The plastic nose cover over a drone's electronics stands on posts that hold its rim 2 mm above a flat aluminium tray, and that gap must be sealed against dust and splashing to IP54. From the aircraft's centre, the 2.5 mm thick rim runs forward along y = ±122 from x = 240, where other seals take over, turns at (306, ±122) with a 16 mm radius, and crosses the front by way of (326, ±50), rounded to 120 mm. At y = ±90 the rim steps 4 mm inward round two grooves, and in the middle a camera's front, 26 mm wide and also 2 mm above the tray, takes its place. Dealers lift the cover for repairs, so the seal must stay on the tray; 400 are needed a year.

A moulded cover and a sheet tray are never quite flat, so the seal has to be soft and take up the difference. I use self-adhesive foam 3 mm thick. The posts squeeze it to 2 mm, a third of its height, however hard the screws are tightened.

The outer edge follows the cover's outline. The strip is 7 mm wide. The 2.5 mm rim presses on its outer part, and at the two grooves, where the rim steps inward, most of the rim's thickness still lies on foam. The adhesive side goes on the tray, and the cover lifts away clean.

It is one piece from end to end, cut flat by laser, so there is no joint at the corners where water could enter. Both ends are cut square at x = 240 to meet the neighbouring seals.

CAD program (FreeCAD, mm):

```python
"""Nose gasket."""

import FreeCAD as App
import Part
from FreeCAD import Vector
from math import sin, sqrt, tan

TUBE_W = 30
RAIL_Y = 130
BEAM_X = 225
RAIL_OUT = RAIL_Y + TUBE_W / 2
BEAM_IN, BEAM_OUT = BEAM_X - TUBE_W / 2, BEAM_X + TUBE_W / 2
COVER_HALF = 122
COVER_BOW = (20, 50)
NOSE_REACH = 306
GASKET_T = 3
GASKET_W = 5


def blend(before, corner, after, radius):
    """Start, middle and end of the arc that rounds a corner."""
    a, b = (before - corner).normalize(), (after - corner).normalize()
    half = a.getAngle(b) / 2
    run = radius / tan(half)
    return corner + a * run, corner + (a + b).normalize() * (radius / sin(half) - radius), corner + b * run


def rounded(corners):
    """A face through corners (x, y, radius)."""
    points = [Vector(x, y, 0) for x, y, radius in corners]
    arcs = [blend(points[k - 1], points[k], points[(k + 1) % len(points)], c[2]) for k, c in enumerate(corners)]
    edges = []
    for last, arc in zip([arcs[-1], *arcs], arcs):
        edges.append(Part.LineSegment(last[-1], arc[0]).toShape())
        edges.append(Part.Arc(*arc).toShape())
    return Part.Face(Part.Wire(edges))


def both_sides(half):
    """Completes corners that are given for +y only."""
    return [*half, *((x, -y, r) for x, y, r in reversed(half))]


def cover_corners(reach, inset=0.0):
    bow, flat = COVER_BOW
    lean = bow / (COVER_HALF - flat)
    back = inset * sqrt(1 + lean ** 2) - inset * lean
    return [(reach + bow - inset, flat - inset * lean / 2, 120 - inset), (reach - back, COVER_HALF - inset, 16 - inset), (BEAM_IN + inset, COVER_HALF - inset, 10 - inset)]


reach = NOSE_REACH
up = Vector(0, 0, GASKET_T)

strip = rounded(both_sides(cover_corners(reach))).extrude(up)
strip = strip.cut(rounded(both_sides(cover_corners(reach, GASKET_W + 2))).extrude(up))
strip = strip.cut(Part.makeBox(BEAM_OUT, 2 * RAIL_OUT, GASKET_T, Vector(0, -RAIL_OUT, 0)))

result = strip.removeSplitter()
Part.show(result)
```
